This pulley turns the hollow input shaft of a robot's forearm reducer, through whose middle cables pass. The shaft is 25 mm across and stands 15.5 mm out of its shoulder, with a 3 mm key that rises 1.2 mm; screw heads beside the shoulder leave 48 mm free round it. A belt with HTD teeth of 3 mm pitch, 6 mm wide, runs 9 to 15 mm off the shoulder and must slide on from the shaft's free end. It comes from a 24-tooth motor pulley, which guides the edge toward that free end, and the speed has to fall by 5 to 3. The torque is 1.1 N m at starts, at up to 2,800 rpm, for 100 arms a year.

Five to three on 24 teeth asks for 40, a pitch diameter of 38.2 mm. That leaves enough metal round a 25 mm shaft, and the 41.4 mm flange stays inside the ring of screw heads.

The belt runs at the free end, so the 7 mm between shoulder and flange become a hub, 36 mm across. The hub is where the set screw belongs. Its surface lies 4.3 mm above the key, which hides an M3 screw 4 mm long. Under the teeth there are only 3.8 mm, and the screw would touch the belt.

A single 1.5 mm flange stands on the hub's side. It guides the edge that the motor's pulley leaves free, and the open end lets the belt slide on.

I turn it from 7075 bar, mill the teeth, then broach the keyway. Hub, flange and teeth add up to the shaft's 15.5 mm.

CAD program (FreeCAD, mm):

```python
"""J4 pulley. z = 0 is the flange's face on the hub's side: the shaft's shoulder lies at z = -7, its free end at z = 8.5."""

import math
import FreeCAD as App
import Part
from FreeCAD import Vector


class GEAR4:
    shaft = 25
    key = 3


class HTD3:
    pitch = 3
    cord = 0.38
    depth = 1.2
    groove = 0.9
    tip = 0.45
    width = 6
    flange = 1.5
    rise = 2
    hub = 7
    set_screw = (3, 4)


BELT_PLAY = 0.5  # beside the belt


class WHEEL4:
    tooth = HTD3
    teeth = 40
    bore = GEAR4.shaft
    key = GEAR4.key
    hub = 36


def pitch_d(pulley):
    return pulley.teeth * pulley.tooth.pitch / math.pi


def polar(radius, angle):
    return (radius * math.cos(math.radians(angle)), radius * math.sin(math.radians(angle)))


def outline(circles, z=0.0):
    """The closed line of arcs and tangents that runs anticlockwise round a chain of circles."""
    discs = [(Vector(x, y, z), r) for x, y, r in circles]
    pairs = list(zip(discs, discs[1:] + discs[:1]))
    normals = [math.atan2((b - a).y, (b - a).x) - math.acos((p - q) / (b - a).Length) for (a, p), (b, q) in pairs]
    way, edges = lambda angle: Vector(math.cos(angle), math.sin(angle), 0), []
    for ((a, p), (b, q)), before, after in zip(pairs, normals[-1:] + normals, normals):
        sweep = (after - before) % math.tau if p > 0 else -((before - after) % math.tau)
        edges.append(Part.Arc(a + way(before) * p, a + way(before + sweep / 2) * p, a + way(after) * p).toShape())
        edges.append(Part.LineSegment(a + way(after) * p, b + way(after) * q).toShape())
    return Part.Wire(edges)


def prism(circles, z0, z1):
    return Part.Face(outline(circles, z0)).extrude(Vector(0, 0, z1 - z0))


def tip_r(pulley):
    return round(pitch_d(pulley) / 2 - pulley.tooth.cord, 2)


def pulley_top(pulley):
    return pulley.tooth.flange + pulley.tooth.width + 2 * BELT_PLAY


def key_top(shaft, key):
    return shaft / 2 + 0.4 * key


def set_screw_z(pulley):
    return -pulley.tooth.hub / 2 if pulley.hub else (pulley.tooth.flange + pulley_top(pulley)) / 2


def teeth_of(pulley):
    """Round grooves and round tips, in turn."""
    tooth, step, r = pulley.tooth, 360 / pulley.teeth, tip_r(pulley)
    return [c for k in range(pulley.teeth) for c in ((*polar(r - tooth.depth + tooth.groove, k * step), -tooth.groove), (*polar(r - tooth.tip, (k + 0.5) * step), tooth.tip))]


pulley = WHEEL4

tooth, top, bore = pulley.tooth, pulley_top(pulley), pulley.bore / 2
bottom = -tooth.hub if pulley.hub else 0

piece = Part.makeCylinder(tip_r(pulley) + tooth.rise, tooth.flange)
piece = piece.fuse(prism(teeth_of(pulley), tooth.flange, top))
if pulley.hub:
    piece = piece.fuse(Part.makeCylinder(pulley.hub / 2, -bottom, Vector(0, 0, bottom)))
piece = piece.removeSplitter()

profile = [(0, bottom), (bore + 0.3, bottom), (bore, bottom + 0.3), (bore, top - 0.3), (bore + 0.3, top), (0, top), (0, bottom)]
shaft_hole = Part.Face(Part.makePolygon([Vector(x, 0, z) for x, z in profile]))
piece = piece.cut(shaft_hole.revolve(Vector(0, 0, 0), Vector(0, 0, 1), 360))

reach = top + tooth.hub
keyway = Part.makeBox(key_top(pulley.bore, pulley.key) + 0.15, pulley.key, 2 * reach, Vector(0, -pulley.key / 2, -reach))
piece = piece.cut(keyway)

screw_hole = Part.makeCylinder(tooth.set_screw[0] / 2, tip_r(pulley))
screw_hole.Placement = App.Placement(Vector(bore, 0, set_screw_z(pulley)), App.Rotation(Vector(1, 1, 1), 120))
piece = piece.cut(screw_hole).removeSplitter()

result = piece
Part.show(result)
```
